Where a conveyor belt's lower run meets a return roller, fingers could be drawn in, so this part must close that nip to 5 mm or less. From the lane's middle and the underside of its side profiles, the roller is 30 mm in diameter and 180 mm long with its axis 22 mm up, and the 200 mm wide belt passes over it at 37 mm. On each side a mounting block, 40 mm long along the lane, stands from 93 to 109 mm out, with M4 threads in both end faces at 101 mm out and 22 mm up; the profiles' soles fill the space from 93 mm outward up to 12 mm, their webs begin at 112 mm, and frame tubes lie level with the underside. The air is warm and dusty, and the yearly need is 160.

A trough round the roller shuts off the nip from both sides and from below. It is laser-cut from 1.5 mm galvanised sheet and folded twice, which needs no tool of its own at 160 a year.

- **Walls:** they stand 40 mm apart inside, so they fit over the blocks and pass the roller with 5 mm on each side. Their edges end at 33 mm, 4 mm under the belt.
- **Length:** the walls are 218 mm long and reach 9 mm past each edge of the belt, so the nip stays covered if the belt drifts.
- **Floor:** its underside is 2 mm above that of the profiles, clear of the frame tubes, and the roller turns 3.5 mm above it. It is only 180 mm long, to drop between the soles.
- **Ears:** beyond the floor the walls start at 13 mm, 1 mm above the soles. Each has a 4.5 mm hole for its M4 screw.

CAD program (build123d, mm):

```python
"""Roller guard. A trough round the return roller, whose edges end close under the belt; z counts up from the underside of the side profiles, and its ears lie on the roller blocks."""

from build123d import *

LANE_W = 230
BELT_TOP = 810
BELT_T = 2
DRUM_D = 80
DRUM_Z = BELT_TOP - BELT_T - DRUM_D / 2
PROFILE_Z = 689
SOLE_W = 22
SOLE_H = 12
ROLLER_D = 30
ROLLER_L = 180
ROLLER_Z = DRUM_Z - DRUM_D / 2 - BELT_T - ROLLER_D / 2
ROLLER_BLOCK_T, ROLLER_BLOCK_L, ROLLER_BLOCK_H = 16, 40, 20
GUARD_T, GUARD_R, GUARD_V, NIP_GAP = 1.5, 1.5, 2, 4
GUARD_SCREW_U = SOLE_W - ROLLER_BLOCK_T / 2
GUARD_SCREW_V = SOLE_H + ROLLER_BLOCK_H / 2
CLEARANCE = {3: 3.4, 4: 4.5, 5: 5.5, 6: 6.6, 8: 9, 10: 11}
UP = (Align.CENTER, Align.CENTER, Align.MIN)
CUT = Mode.SUBTRACT
X = Vector(1, 0, 0)
Y = Vector(0, 1, 0)


def facing(point, way, across=None):
    """A plane at the point, with its z along the way."""
    return Plane(origin=point, z_dir=way, x_dir=across or (Y if abs(Vector(way).X) > 0.5 else X))


def outline(points, plane=Plane.XZ):
    """A closed outline; a third number rounds that corner."""
    if sum(a[0] * b[1] - a[1] * b[0] for a, b in zip(points, [*points[1:], points[0]])) < 0:
        points = points[::-1]
    with BuildSketch(plane) as sketch:
        Polygon(*[p[:2] for p in points], align=None)
        for u, v, radius in (p for p in points if len(p) == 3):
            fillet(sketch.vertices().sort_by_distance((u, v, 0))[0], radius)
    return sketch.sketch


def both_sides(half):
    """The points of a half outline, and their mirror images."""
    return [*half, *[(-p[0], *p[1:]) for p in reversed(half)]]


def screw_hole(d, depth=None):
    """A clearance hole for that thread, at the places in use."""
    Hole(CLEARANCE[d] / 2, depth)


inside, outside = ROLLER_BLOCK_L / 2, ROLLER_BLOCK_L / 2 + GUARD_T
edge, ear = ROLLER_Z + ROLLER_D / 2 - NIP_GAP - PROFILE_Z, LANE_W / 2 - SOLE_W + ROLLER_BLOCK_T
with BuildPart() as part:
    half = [(outside, GUARD_V, GUARD_R + GUARD_T), (outside, edge), (inside, edge), (inside, GUARD_V + GUARD_T, GUARD_R)]
    extrude(outline(both_sides(half), Plane.YZ), ear, both=True)
    with GridLocations(2 * ear, 0, 2, 1):  # room for the profiles' soles
        Box(2 * ear - ROLLER_L, 2 * outside, SOLE_H + 1, align=UP, mode=CUT)
    fillet([e for e in part.edges().filter_by(Axis.Y) if e.center().Z > SOLE_H], GUARD_R)
    with Locations(*[facing((s * (LANE_W / 2 - GUARD_SCREW_U), 0, GUARD_SCREW_V), Y) for s in (-1, 1)]):
        screw_hole(4)

result = part.part
```
